Four spacers go between a lift's flat carriage plate and its four rail blocks. Heights are from the mast's face. Each rail block is 60 wide and 98 long, its top is at 45, and it has four M8 threads on a 40 by 40 square. The screws come through the carriage plate. A fixed bearing block on the mast stands 66 high, and the carriage plate has to pass over it with at least 3 mm to spare. At the top of the stroke two fixed posts, 20 in diameter and 60 high, stop the lift, each with its centre 26 outward from the middle of its rail; they must meet your spacer and never the rail block, whose seals are at its ends. Each position carries up to 8.2 kN, pressing or pulling. The four must not tilt the carriage. We need 400 a year.

The carriage has to lie at least 69 from the mast, so each spacer needs 24 mm or more. I make it 25, which clears the bearing block by 4.

Stress does not matter here: 8.2 kN over some 5,700 mm2 is 1.4 MPa. What counts is that all four are equally thick. They are sawn from 60 x 30 S235 flat bar, milled to 25.4, drilled, then ground on both faces to 25 in sets of four, and a set stays together. Blackening adds almost nothing to the thickness.

The pad is as wide as the rail block, 60, but 100 long, so it stands 1 mm past the block at each end and reaches the stop posts first. Four 9 mm holes on the 40 mm square let the M8 screws pass. Their play lets a pad slip by 0.5 mm, half of what it stands past the block, so the two upper pads are pushed up toward the posts before their screws are tightened.

The model, in FreeCAD:

```python
"""Block pad. The four are ground as a set. They are a little longer than the rail blocks, and meet the top stops first.

z = 0 lies on the carriage plate, 70 from the mast's face, and z runs toward the mast; y runs up along the rail."""

import FreeCAD as App
import Part
from FreeCAD import Vector

BLOCK_HOLES = 40
BLOCK_PAD = (60, 100, 25)  # width, length and thickness, which lifts the carriage plate over the bearing block
CLEARANCE = {3: 3.4, 4: 4.5, 5: 5.5, 6: 6.6, 8: 9, 10: 11, 12: 13.5, 14: 15.5}


def grid(dx, dy, x=0, y=0):
    return [(x + i * dx / 2, y + j * dy / 2) for i in (-1, 1) for j in (-1, 1)]


w, length, t = BLOCK_PAD

plate = Part.makeBox(w, length, t, Vector(-w / 2, -length / 2, 0))
holes = [Part.makeCylinder(CLEARANCE[8] / 2, t + 2, Vector(x, y, -1)) for x, y in grid(BLOCK_HOLES, BLOCK_HOLES)]

result = plate.cut(holes)
Part.show(result)
```
